- Hangs a mirror turntable from the shaft of a small stepper motor, and turns it without slip or wobble. 200 a year.
- Datum: underside of the turntable, on the axis. The turntable is 116 mm across and 6 mm thick, with a 12 mm bore.
- The motor stands above, shaft down. The shaft is 5 mm thick and ends 18 mm above the datum. A flat, 0.5 mm deep, runs from its end up to 33 mm.
- Load: the motor's 0.18 N m, and the turntable with its mirrors, about 0.25 kg by estimate.
- Room: 15 mm round the axis, up to 35 mm above the datum, where the motor's mounting plate begins.
- The motor must come off the turntable for service.

The shaft ends 12 mm above the turntable's top, so the hub has to reach up to it. At 31 mm long it covers 13 mm of the shaft and stays 4 mm under the mounting plate.

The lower 6 mm are turned to 12.04 mm and pressed into the turntable. Above them the hub steps out to 18 mm; this 3 mm shoulder sets the wide disc square to the axis. A 0.5 mm chamfer leads the spigot in.

An M3 set screw, 25 mm up, bears on the shaft's flat 7 mm from its end, and lets the motor come off again. The 18 mm diameter gives its thread 6.5 mm of wall. The 5.02 mm bore is reamed right through, so the reamer can run out below.

All round surfaces share one axis, which makes this a lathe part, from 20 mm 6061 bar. Bore and spigot are masked when it is anodised black.

The part in build123d (millimetres):

```python
"""Changer hub."""

from build123d import *

DISC_T = 6
UP = (Align.CENTER, Align.CENTER, Align.MIN)
WAYS = {"+z": (0, 0, 0), "-z": (180, 0, 0), "+x": (0, 90, 0), "-x": (0, -90, 0), "+y": (-90, 0, 0), "-y": (90, 0, 0)}


def at(x, y, z, way="+z", turn=0):
    """A place whose z axis points that way."""
    return Location((x, y, z), WAYS[way]) * Rot(0, 0, turn)


def rods(places, d, length):
    """Cylinders that run in from each place, against its z axis."""
    return [place * Solid.make_cylinder(d / 2, length, Plane.XY.offset(-length)) for place in places]


def cut(*tools):
    for tool in tools:
        add(tool, mode=Mode.SUBTRACT)


with BuildPart() as hub:
    Cylinder(12.04 / 2, DISC_T, align=UP)  # pressed into the disc
    add(rods([at(0, 0, 31)], 18, 31 - DISC_T))
    ends = hub.edges().filter_by(GeomType.CIRCLE).sort_by(Axis.Z)
    chamfer([ends[0], ends[-1]], 0.5)
    cut(rods([at(0, 0, 31)], 5.02, 31), rods([at(0, 9, 25, "+y")], 3, 9))

result = hub.part
```
